This gear turns a model car's steering arm and the servo's position sensor. Datum: underside of its wheel on the axis, z up; mm.
- Driven at 9:23 by a nylon pinion: 9 teeth, module 0.5, 20°, tip 5.86, centres 8.3, up to z 4.4.
- Runs on a fixed post, 4.4 across, up to z 2.35, and in a cover bore of 6.01, z 4.6 to 7.0. Post and cover are nylon with 30% glass.
- Turns the sensor's shaft without play: 2.5 across, 1.6 over its flats, z 2.2 to 4.4.
- Stops at ±90° in a cover groove of radius 3.75 to 5.3, z 4.6 to 5.85, whose ends lie 1.2 behind the axis.
- Arm: 25-tooth spline, 5.9 across, tip at z 10.9; 2.6 thread-forming screw.
- 0.07 N m lasting, 0.25 N m for moments.
- Greased; 100,000 a year.

Teeth, journal, stop and spline are moulded as one piece, so no joint carries the steering torque. Acetal runs well on the nylon pinion. The glass in the post and the cover can wear it, so both bearings need their grease, and a life test must show how far their play grows.

- The 23-tooth wheel is 4.5 mm thick. At 0.25 N m it takes 250 / 5.75 = 43 N. I estimate about 41 MPa at the roots, against a yield of 65 MPa at room temperature and less when warm; stall tests must confirm it.
- A 4.46 mm seat runs on the post, and a 5.95 mm journal in the cover. The journal is wider than the spline, so the cover passes over it.
- Four crush ribs in the socket grip the sensor's flats and take up their play.
- The stop lug is 2.4 mm wide, twice the groove ends' offset, which gives ±90°. It sees 55 N, or 18 MPa in shear.
- The arm screw's hole is 2.3 mm across and 5.4 mm deep, leaving 0.9 mm of solid above the socket.
- Three gates are sunk in dimples in the underside.

The part in build123d (millimetres):

```python
"""Output gear."""

from collections import namedtuple
from math import acos, cos, hypot, pi, radians, sin, tan
from build123d import *

DRAFT = 0.5
SLOPE = tan(radians(DRAFT))
PLAY, ROOM = 0.05, 0.1  # a side: a close and an easy clearance
LEAD_IN = 0.3
OUTPUT_PLAY = 0.06
CRUSH_R = 0.3
FINE_CRUSH = 0.05
BOSS_TOP = 31.7
COLLAR_D = 7.5
LUG_WAY_D = 10.6
POST_D, SPIGOT_H = 4.4, 2.4  # hollow post, and how far it runs in the output gear
OUTPUT_X = 9
MIDDLE_X = 0.7
Teeth, Mesh = namedtuple("Teeth", "count shift tip_d"), namedtuple("Mesh", "module pressure_angle backlash centres pinion wheel")
MESH_4 = Mesh(0.5, 20, 0.1, OUTPUT_X - MIDDLE_X, Teeth(9, 0.4, 5.86), Teeth(23, 0.28, 12.62))
OUTPUT_Z, OUTPUT_FACE = 24.7, 4.5
TOOTH_CHAMFER = 0.25  # on the upper ends of the teeth
GATE_DIMPLE_D, GATE_DIMPLE_DEPTH = 1.2, 0.15  # a ring of three under the wheel sinks the gates' stubs
OUTPUT_GATES_R = 3.8
LUG_W, LUG_H, LUG_ROOM = 2.4, 1.2, 0.15  # stop lug on the output wheel
SPLINE_D, SPLINE_ROOT_D, SPLINE_TEETH, SPLINE_TIP, SPLINE_CHAMFER = 5.9, 5.4, 25, 35.6, 0.15
ARM_HOLE_D = 2.3
ARM_HOLE_DEPTH, JOURNAL_D = 5.4, 5.95
POT_SHAFT_D, POT_FLATS, POT_FLAT_L = 2.5, 1.6, 2.2
FLAT_RIB_PITCH = 1.1  # crush ribs in the output gear's socket


def side_view(*corners):
    """An outline in the XZ plane from corners (x, z) or (x, z, radius)."""
    with BuildSketch(Plane.XZ) as view:
        with BuildLine():
            Polyline(*[c[:2] for c in corners], close=True)
        make_face()
        for x, z, radius in (c for c in corners if len(c) == 3):
            fillet(view.vertices().sort_by_distance((x, z, 0))[0], radius)
    return view.sketch


def turned(*corners):
    """A solid of revolution about Z from corners (r, z) or (r, z, radius)."""
    with BuildPart() as solid:
        revolve(side_view(*corners), Axis.Z)
    return solid.part


def peg(d, tip, root):
    """A drafted round boss or core pin, d across at its tip."""
    return turned((0, tip), (d / 2, tip), (d / 2 + abs(root - tip) * SLOPE, root), (0, root))


def bore(d, mouth, end, lead_in=LEAD_IN):
    """A straight hole from its chamfered mouth to its end."""
    way = 1 if end > mouth else -1
    return turned((0, mouth), (d / 2 + lead_in, mouth), (d / 2, mouth + way * lead_in), (d / 2, end), (0, end))


def crush_rib(root, tip):
    """A thin round rib, CRUSH_R at its root, with a lead-in at its tip."""
    r, lead_in = CRUSH_R - abs(tip - root) * SLOPE, 2 * LEAD_IN * (1 if tip > root else -1)
    return turned((0, root), (CRUSH_R, root), (r, tip - lead_in), (r / 4, tip), (0, tip))


def root_d(mesh, mate):
    """Root diameter of the gear that runs with mate, whose tips it clears by a quarter of the module."""
    return 2 * mesh.centres - mate.tip_d - mesh.module / 2


def involute(mesh, teeth, mate, first):
    """Outline of an involute spur gear with fully rounded roots; its first tooth points along the angle first."""
    count, module = teeth.count, mesh.module
    angle, pitch_r = radians(mesh.pressure_angle), module * count / 2
    base_r = pitch_r * cos(angle)
    tip_r, root_r = teeth.tip_d / 2, root_d(mesh, mate) / 2
    thickness = module * (pi / 2 + 2 * teeth.shift * tan(angle) - mesh.backlash / 2)

    def roll(r):
        return acos(min(base_r / r, 1))

    def half_tooth(r):
        return thickness / (2 * pitch_r) + tan(angle) - angle - tan(roll(r)) + roll(r)

    def point(r, tooth, side):
        turn = radians(first) + 2 * pi * tooth / count + side * half_tooth(r)
        return r * cos(turn), r * sin(turn)

    # each gap ends in one arc that is tangent to both flanks
    foot_r = root_r
    for _ in range(6):
        half_gap = pi / count - half_tooth(foot_r)
        across = foot_r * sin(half_gap)
        foot_r = hypot(root_r + across * tan(pi / 4 - (half_gap + roll(foot_r)) / 2), across)
    start_r = max(base_r, foot_r)
    radii = [start_r + (tip_r - start_r) * (k / 4) ** 1.5 for k in range(5)]

    with BuildSketch() as outline:
        with BuildLine():
            for k in range(count):
                for side in (-1, 1):
                    Spline(*[point(r, k, side) for r in radii])
                    if foot_r < start_r:
                        Line(point(foot_r, k, side), point(start_r, k, side))
                ThreePointArc(point(tip_r, k, -1), point(tip_r, k, 0), point(tip_r, k, 1))
                ThreePointArc(point(foot_r, k, 1), point(root_r, k + 0.5, 0), point(foot_r, k + 1, -1))
        make_face()
    return outline.sketch


def wheel(mesh, toward_pinion=180):
    return involute(mesh, mesh.wheel, mesh.pinion, first=toward_pinion)


def tooth_chamfer(teeth, end):
    """The ring that is cut from the upper ends of a gear's teeth."""
    r = teeth.tip_d / 2
    return turned((r - 2 * TOOTH_CHAMFER, end), (r + 2 * TOOTH_CHAMFER, end - 2 * TOOTH_CHAMFER), (r + 2 * TOOTH_CHAMFER, end))


def gate_dimples(ring_r):
    """The three dimples in a wheel's underside."""
    with BuildPart() as dimples:
        with PolarLocations(ring_r, 3):
            add(peg(GATE_DIMPLE_D, GATE_DIMPLE_DEPTH, 0))
    return dimples.part


def flatted(d, flats):
    """Section of a shaft or socket with two flats."""
    with BuildSketch() as section:
        Circle(d / 2)
        Rectangle(flats, d + 1, mode=Mode.INTERSECT)
    return section.sketch


def output_socket():
    # Under the output gear: the seat that runs on the post, and the socket whose four crush ribs grip the potentiometer's flats
    roof = SPIGOT_H + POT_FLAT_L
    with BuildPart() as socket:
        extrude(Pos(0, 0, SPIGOT_H) * flatted(POT_SHAFT_D + 2 * ROOM, POT_FLATS + 2 * ROOM), amount=POT_FLAT_L)
        with GridLocations(POT_FLATS + 2 * (CRUSH_R - FINE_CRUSH), FLAT_RIB_PITCH, 2, 2):
            add(crush_rib(roof, SPIGOT_H), mode=Mode.SUBTRACT)
        add(bore(POST_D + OUTPUT_PLAY, 0, SPIGOT_H))
    return socket.part


tip, journal_top, r = SPLINE_TIP - OUTPUT_Z, BOSS_TOP + PLAY - OUTPUT_Z, SPLINE_D / 2
pitch = 360 / SPLINE_TEETH
with BuildPart() as gear:
    extrude(wheel(MESH_4), amount=OUTPUT_FACE)
    add(tooth_chamfer(MESH_4.wheel, OUTPUT_FACE), mode=Mode.SUBTRACT)
    add(gate_dimples(OUTPUT_GATES_R), mode=Mode.SUBTRACT)
    with BuildSketch():
        Circle(JOURNAL_D / 2)
    extrude(amount=journal_top)
    # stop lug
    with BuildSketch(Plane.XY.offset(OUTPUT_FACE)):
        Circle(LUG_WAY_D / 2 - LUG_ROOM)
        Circle(COLLAR_D / 2 + LUG_ROOM, mode=Mode.SUBTRACT)
        Rectangle(LUG_WAY_D, LUG_W, align=(Align.MIN, Align.CENTER), mode=Mode.INTERSECT)
    extrude(amount=LUG_H)
    # spline with rounded teeth and a chamfered tip
    with BuildSketch(Plane.XY.offset(journal_top)):
        with BuildLine():
            for k in range(SPLINE_TEETH):
                ThreePointArc(*[Vector(d / 2, 0).rotate(Axis.Z, (k + step) * pitch)
                                for d, step in ((SPLINE_ROOT_D, -0.5), (SPLINE_D, 0), (SPLINE_ROOT_D, 0.5))])
        make_face()
    extrude(amount=tip - journal_top)
    add(turned((r - SPLINE_CHAMFER, tip), (r + SPLINE_CHAMFER, tip - 2 * SPLINE_CHAMFER), (r + SPLINE_CHAMFER, tip)), mode=Mode.SUBTRACT)
    add(bore(ARM_HOLE_D, tip, tip - ARM_HOLE_DEPTH, 0.1), mode=Mode.SUBTRACT)
    add(output_socket(), mode=Mode.SUBTRACT)

result = gear.part
```
